A desk robot waves with this left arm, which carries nothing. Measure from the shoulder axis at the arm's inner face, 0.8 mm outboard of the torso's flat side. The arm fits over a hub 8.2 mm thick and 10 mm wide with 2 mm corners, from 7.4 mm above the axis to 20.5 mm below; the hub's inner face is flush with the arm's. A 1.6 mm pilot hole runs through the hub from front to rear, 5.2 mm outboard and 5.2 mm above the axis, for a 2 x 8 mm pan-head tapping screw whose head is 3.8 mm wide and 1.65 mm high. The arm swings from 30° back to 150° forward on a servo rated 0.06 N m. The robot's base lies 53 mm below the axis, and the arm may stand out at most 20 mm. Someone may pull its lower end outward with 15 N. It is used indoors and handled often; 25 left arms are made a year.

With no payload, the arm only has to look right, stay light and hold on to its hub. It is a rounded PLA block, 13.6 mm thick, 18 mm deep and 48 mm long, with 4 mm edges. Its end is 38 mm below the axis, 15 mm clear of the base. Even solid it weighs under 15 g and asks about 0.002 N m.

It is printed lying on its outer face with the pocket upward, so the pocket needs no supports and the layers run along the arm.

The pocket has 0.2 mm of play a side but is set 0.2 mm forward. The one screw, from the rear, therefore pulls the hub flat against the pocket's rear wall and takes up the play. That wall is 4 mm thick: the head sinks 1.9 mm and 2.1 mm stays under it.

An outward pull loads that single screw and the pocket's ends, so the joint is to be tested at 15 N.

CAD program (build123d, mm):

```python
"""Left arm."""

from build123d import *

CUT = Mode.SUBTRACT
STANDING = (Align.CENTER, Align.CENTER, Align.MIN)
X, Y, Z = Vector(1, 0, 0), Vector(0, 1, 0), Vector(0, 0, 1)
PUSH_PLAY = 0.2  # a side, round the hub
CLEAR_D = 2.3
WIDE_D = 2.6
SINK_D = 4.4
SINK = 1.9
ARM_T = 13.6
ARM_D = 18
ARM_L = 48
ARM_R = 4
ARM_ABOVE = 10
ARM_SCREW_X, ARM_SCREW_Z = 5.2, 5.2
HUB_W, HUB_T, HUB_ABOVE, HUB_BELOW = 10, 8.2, 7.4, 20.5


def rod(at, way, d, length, mode=Mode.ADD):
    with Locations(Plane(at, z_dir=way)):
        Cylinder(d / 2, length, align=STANDING, mode=mode)


def counterbore(seat, way, depth, d=CLEAR_D):
    """Room for a screw's head behind its seat, and for its shank beyond."""
    rod(seat, way, d, depth, CUT)
    rod(seat, -way, SINK_D, 3 * SINK, CUT)


def pillow(width, depth, height, radius, mid, inset=0):
    """A block with rounded edges, its middle at height mid; inset shrinks it on every side."""
    with BuildPart() as block:
        with Locations((0, 0, mid)):
            Box(width - 2 * inset, depth - 2 * inset, height - 2 * inset)
        fillet(block.edges(), radius - inset)
    return block.part


def hub_outline(plane, grow=0):
    with BuildSketch(plane) as outline:
        with Locations(((HUB_BELOW - HUB_ABOVE) / 2, 0)):
            RectangleRounded(HUB_ABOVE + HUB_BELOW + 2 * grow, HUB_W + 2 * grow, 2 + grow)
    return outline.sketch


skin = pillow(ARM_T, ARM_D, ARM_L, ARM_R, ARM_ABOVE - ARM_L / 2)
with BuildPart() as arm:
    with Locations((ARM_T / 2, 0, 0)):
        add(skin)
    # the screw draws the hub against the pocket's rear wall
    extrude(hub_outline(Plane((0, -PUSH_PLAY, 0), x_dir=-Z, z_dir=X), PUSH_PLAY), amount=HUB_T, mode=CUT)
    counterbore(Vector(ARM_SCREW_X, ARM_D / 2 - SINK, ARM_SCREW_Z), -Y, ARM_D / 2 - SINK, WIDE_D)

result = arm.part
```
